Keep tile grit out of a linear ball bush. The bush sits in a sleeve with a 28 mm bore and 34 mm outside diameter, and it runs on a 16 mm chromed shaft with a film of oil.

From the sleeve's end face, the bore is free to a depth of 5.2 mm, where a circlip lies. Outside the end face you may use 3 mm, because anything more shortens the carriage's stroke. At the end of each stroke a rubber buffer, 25 mm across, strikes your part and stops a 1 kg carriage pushed by hand. It must not come out of the sleeve in use, should drag as little as possible, and is fitted by hand. 80,000 a year.

The seal is a rubber cap with a plug that holds it in the bore and a flange that covers the end face. NBR stands the oil on the shaft.

The plug is 28.5 mm for a 28 mm bore, so it stays in by its own squeeze. It is 4.8 mm deep and ends 0.4 mm short of the circlip. Its wall is 2.5 mm, and the tip is tapered so that it starts easily by thumb.

The flange is 33 mm across and 2.5 mm thick. It laps the sleeve's end face by 2.5 mm all round, which keeps the buffer, striking inside the bore, from driving the plug in.

The lip's bore is 15.8 mm on the 16 mm shaft. That touches all round with only 0.1 mm of squeeze a side, to keep the drag low. The shape has no undercut and is pressed in a mould parted at the back of the flange.

The model, in OpenSCAD:

```openscad
// Wiper. Closes a sleeve against grit.

$fn = 96;

DRAFT = 1.5;  // degrees, on the inside of the plug
RAIL_D = 16;
SLEEVE_L = 50;
BUSH_D = 28;
BUSH_L = 37;
CLIP_GROOVE_W = 1.3;
WIPER_D = 33;
WIPER_T = 2.5;
WIPER_WALL = 2.5;
WIPER_BORE = RAIL_D - 0.2;
WIPER_TIGHT = 0.5;
WIPER_FILLET = 0.8;

function slope(depth, angle = DRAFT) = depth * tan(angle);

module wiper() {
    seat = (BUSH_D + WIPER_TIGHT) / 2;
    depth = (SLEEVE_L - BUSH_L) / 2 - CLIP_GROOVE_W - 0.4;

    rotate_extrude()
        polygon(concat(
            [[WIPER_BORE / 2, -WIPER_T]],
            [for (i = [0 : 24])
                let (a = -90 + i * 90 / 24)
                [WIPER_D / 2 - WIPER_FILLET + WIPER_FILLET * cos(a),
                 -WIPER_T + WIPER_FILLET + WIPER_FILLET * sin(a)]],
            [
                [WIPER_D / 2, 0],
                [seat, 0],
                [seat, depth - 1],
                [seat - 0.4, depth],
                [seat - WIPER_WALL + slope(depth), depth],
                [seat - WIPER_WALL, 0.3],
                [WIPER_BORE / 2, 0.3]
            ]
        ));
}

wiper();
```
